A thermometer's pointer has to be fixed to a thin shaft at whatever angle is right on the day of assembly. This part joins them. Heights run forward from the pointer's front face.

- Shaft: stainless wire, Ø0.8, ending at +1.0 mm.
- Pointer: aluminium, 0.4 mm thick, hole Ø2.5 in a round eye of Ø5.8. It must not slip or tilt.
- Glass at +4.95 mm. If the grill's lid is dropped, the shaft can fly forward until this part strikes the glass.
- A fixed bearing flange at -4.1 mm; the part comes 0.7 mm closer to it when hot.
- The part is visible through the window. Dry air, up to 170 °C.
- 20,000 a year.

The part must be squeezed onto both neighbours, so it is turned from brass C260, which is ductile, and nickel plated for looks.

The head is Ø4.6 and 1 mm high: it ends level with the shaft, so a knock brings its broad face, and not just the wire's point, to the glass. Its edge is chamfered by 0.15 mm. It also gives the pointer a shoulder against tilting.

Below, a shank of Ø2.4 passes through the pointer. The tail beyond is hollow, with a bore of 1.6 mm, so it spreads easily; staked, it is Ø3.2 and grips the rim of the hole. It ends at -0.8 mm, which leaves 3.3 mm to the bearing flange, or 2.6 mm hot.

The bore starts at 0.85 mm to slide over the shaft at any angle. Once the pointer is set, it is crimped shut to 0.8 mm.

The part in OpenSCAD (millimetres):

```openscad
// Hub.

$fn = 96;

pointer_t = 0.4;
hub_d = 4.6;
hub_h = 1;
hub_edge = 0.15;
hub_shank = 2.4;
// hollow tail, staked over the pointer
rivet_d = 3.2;
rivet_h = 0.4;
rivet_bore = 1.6;
shaft_d = 0.8;

module hub() {
    rotate_extrude()
        polygon([
            [shaft_d / 2, hub_h],
            [hub_d / 2 - hub_edge, hub_h],
            [hub_d / 2, hub_h - hub_edge],
            [hub_d / 2, 0],
            [hub_shank / 2, 0],
            [hub_shank / 2, -pointer_t],
            [rivet_d / 2, -pointer_t],
            [rivet_d / 2, -pointer_t - rivet_h],
            [rivet_bore / 2, -pointer_t - rivet_h],
            [rivet_bore / 2, -pointer_t],
            [shaft_d / 2, -pointer_t]
        ]);
}

hub();
```
